Side plate of a rubber-track frame, outboard of the wheels. Datum: x forward from the vehicle's middle, z above ground, mm.

- Drive bearing housing at (-542, 190): spigot 90, six M8 screws on a 130 circle, fitted from outside.
- Fixed wheel axles at (-420, 95) and (280, 95), held by M12 bolts.
- Idler axle at (455, 190), M12 bolt; it must move back 30.
- Bogie pivot bush, 23 outside, at (-70, 160). The bogie's two axles cross this plate in 28 mm spacers, 92 either side of the pivot and 65 below. Limit its swing to 6 degrees each way.
- A cover sheet is welded along the top, through (-470, 245), (-310, 205), (248, 205), (420, 238).
- The belt's inner face wraps radius 85 round drive and idler, 68 round the fixed wheels. Stay inside it.
- Up to 3 kN at any axle. Mud and rain.
- 40 a year.

One flat plate can hold every axle in its place, so I laser cut it from 8 mm S235, which also welds to the cover sheet. A 12 mm bolt at 3 kN presses on it with 3,000 / (8 x 12) = 31 MPa.

The rear end is a 76 mm radius round the housing, 9 mm inside the belt. The six M8 threads go right through the plate, so no nuts are needed inside the frame. The 90.06 bore and the 13 mm wheel holes are cut small and finished in line after welding, because welding moves them.

The idler slot gives the 30 mm of travel backward and 10 mm forward. Notches in the lower edge let the bogie axles pass. They narrow just above the place that the 28 mm spacers reach at 6 degrees, and so serve as stops. Two more tapered notches open the lower edge beside them.

CAD program (OpenSCAD, mm):

```openscad
/* Outer plate, drawn flat: y is the height above ground, z runs through the thickness. The housings' bores and the road wheels' holes are finished in line through the welded frame. */

$fn = 192;

CARCASS = 12;
LUG_H = 15;
SPROCKET_X = -542;
IDLER_X = 455;
END_Z = 190;
WHEEL_R = 68;
WHEEL_Z = LUG_H + CARCASS + WHEEL_R;
BOGIE_X = -70;
PIVOT_Z = 160;
BOGIE_HALF = 92;
WHEELBASE_HALF = 350;
BOGIE_SWING = 6;
PLATE_T = 8;
PLATE_TOP = 205;
PLATE_BOTTOM = 76;
PLATE_NOSE = 495;
BOSS_R = 76;
TOP_EDGE = [[-500, 253], [-310, PLATE_TOP], [248, PLATE_TOP], [420, 238]];
RELIEF_HALF = 264;
RELIEF_TOP = 125;
NOTCH_TOP = 135;
TENSION_TRAVEL = 30;
SPACER_D = 28;
PIVOT_BUSH = [20, 23, 9.5, 30, 1.5];  // bore, outside, length, flange, its thickness
HOUSING_BOLT_R = 65;
HOUSING_BOLT = 8;
SPIGOT_D = 90;
PILOT_PLAY = 0.03;
PLATE_BORE = SPIGOT_D + 2 * PILOT_PLAY;
NOSE_R = 6;
SIDES = [-1, 1];
ROAD_XS = [BOGIE_X - WHEELBASE_HALF, BOGIE_X + WHEELBASE_HALF];
axle_hole = 13;  // clearance for M12
eps = 0.01;

// a bogie axle at its stop
swung = [
    BOGIE_HALF * cos(BOGIE_SWING) - (WHEEL_Z - PIVOT_Z) * sin(BOGIE_SWING),
    BOGIE_HALF * sin(BOGIE_SWING) + (WHEEL_Z - PIVOT_Z) * cos(BOGIE_SWING)
];

function unit(v) = v / norm(v);

// The arc that rounds corner p between its neighbours a and b, listed clockwise.
function rounded(a, p, b, r, steps = 24) =
    let (
        u = unit(a - p),
        v = unit(b - p),
        half = acos(u * v) / 2,
        centre = p + unit(u + v) * r / sin(half),
        from = p + u * r / tan(half) - centre,
        start = atan2(from[1], from[0]),
        sweep = 180 - 2 * half
    )
    [for (k = [0 : steps])
        let (t = start - sweep * k / steps)
        centre + r * [cos(t), sin(t)]];

// The outline round circles [x, y, radius].
module wrapped(circles) {
    hull()
        for (c = circles)
            translate([c[0], c[1]])
                circle(c[2]);
}

module blank() {
    nose_top = [PLATE_NOSE, 240];
    nose_bottom = [PLATE_NOSE, 165];
    chin = [308, PLATE_BOTTOM];

    polygon(concat(
        TOP_EDGE,
        rounded(TOP_EDGE[3], nose_top, nose_bottom, NOSE_R),
        rounded(nose_top, nose_bottom, chin, NOSE_R),
        [chin, [-445, PLATE_BOTTOM], [SPROCKET_X - 30, END_Z - 69]]
    ));
    translate([SPROCKET_X, END_Z])
        circle(BOSS_R);
}

module outline() {
    difference() {
        blank();

        translate([SPROCKET_X, END_Z])
            circle(d = PLATE_BORE);

        for (side = SIDES) {
            x = BOGIE_X + side * RELIEF_HALF;
            stop = [BOGIE_X + side * swung[0], PIVOT_Z + swung[1], SPACER_D / 2 + 0.05];
            wrapped([[x, RELIEF_TOP - 12, 12], [x, PLATE_BOTTOM - 50, 58]]);
            wrapped([stop, [BOGIE_X + side * (BOGIE_HALF - 10), PLATE_BOTTOM - 20, 36]]);
            wrapped([[BOGIE_X + side * 104, NOTCH_TOP - 8, 8], stop]);
        }

        for (x = ROAD_XS)
            translate([x, WHEEL_Z])
                circle(d = axle_hole);

        // slot for the idler's axle
        translate([IDLER_X - TENSION_TRAVEL / 2 + 5, END_Z])
            hull()
                for (side = SIDES)
                    translate([side * (TENSION_TRAVEL + 10) / 2, 0])
                        circle(d = axle_hole);
    }
}

// A reamed through hole, countersunk at the top face.
module reamed(d) {
    r = d / 2;
    sink = (round(d) + 1) / 2 - r;
    translate([0, 0, -eps])
        cylinder(r = r, h = PLATE_T + 2 * eps);
    translate([0, 0, PLATE_T - sink])
        cylinder(r1 = r, r2 = r + sink + eps, h = sink + eps);
}

difference() {
    linear_extrude(PLATE_T)
        outline();

    // tapped holes for the housing, at the thread's outside diameter
    translate([SPROCKET_X, END_Z, -eps])
        for (k = [0 : 5])
            rotate([0, 0, 60 * k])
                translate([HOUSING_BOLT_R, 0, 0])
                    cylinder(d = HOUSING_BOLT, h = PLATE_T + 2 * eps);

    translate([BOGIE_X, PIVOT_Z, 0])
        reamed(PIVOT_BUSH[1]);
}
```
